800 a year are needed of the seal between a robot's electronics room and its sheet-metal cover.

The room's opening is 170 x 160 mm, with 6 mm corners, in a milled frame of 210 x 200 mm with 10 mm corners. The cover has the same outside. Eight M6 bolts pass through the joint. From the centre of the opening they stand at (±95, ±90), (±95, 0) and (0, ±90) mm.

Requirements:
- Once the bolts are tight, the cover must stand 1.6 mm off the frame, so that its push buttons keep their gap to the switches.
- Keep out dust, splashed coolant and oil mist.
- Go in by hand, in one piece, and stay in place while the bolts are set.
- Be easy to renew when the cover has been off.

Both faces are flat and have no groove, so a flat gasket fits better than a cord. I choose NBR because oil and coolant reach the joint.

The free thickness is 2 mm. Squeezed to the required 1.6 mm it gives way by a fifth, enough to follow a milled face and a sheet cover.

The ring fills the whole frame, 20 mm wide on every side. The bolts run through its middle, each in a steel washer that leaves 4 mm of rubber on each side, so the seal goes on unbroken past every bolt. The first bolts through these washers keep the gasket in place while the others are set.

Rubber alone does not hold the cover at 1.6 mm: nothing stops the bolts there, and once tight they crush it further and bring the buttons closer to their switches. So the eight holes are 11.5 mm instead of the 6.6 mm that would clear the bolts, and each grips a steel M6 washer, 12 mm across and 1.6 mm thick, on which the cover comes to rest. The ring goes in as one piece with its washers.

A steel-rule die cuts outline, window and holes in one stroke. That makes every piece alike, and a spare is another stroke from the same sheet, with eight washers pressed into its holes.

CAD program (CadQuery, mm):

```python
"""Board gasket."""

import cadquery as cq

BOARD_COVER = (210, 200, 10)
BOARD_WINDOW = (170, 160, 6)
BOARD_COVER_RIM = [(-95, -90, 0), (-95, 0, 0), (-95, 90, 0), (0, 90, 0), (95, 90, 0), (95, 0, 0), (95, -90, 0), (0, -90, 0)]
GASKET = 2  # free
STOP_HOLE = 11.5  # grips a steel M6 washer, 12 across and 1.6 thick, on which the cover rests


def rounded_plate(width, height, radius):
    return cq.Workplane("XY").rect(width, height).extrude(GASKET).edges("|Z").fillet(radius)


result = (
    rounded_plate(*BOARD_COVER)
    .cut(rounded_plate(*BOARD_WINDOW))
    .faces(">Z")
    .workplane(origin=(0, 0, 0))
    .pushPoints(BOARD_COVER_RIM)
    .hole(STOP_HOLE)
)
```
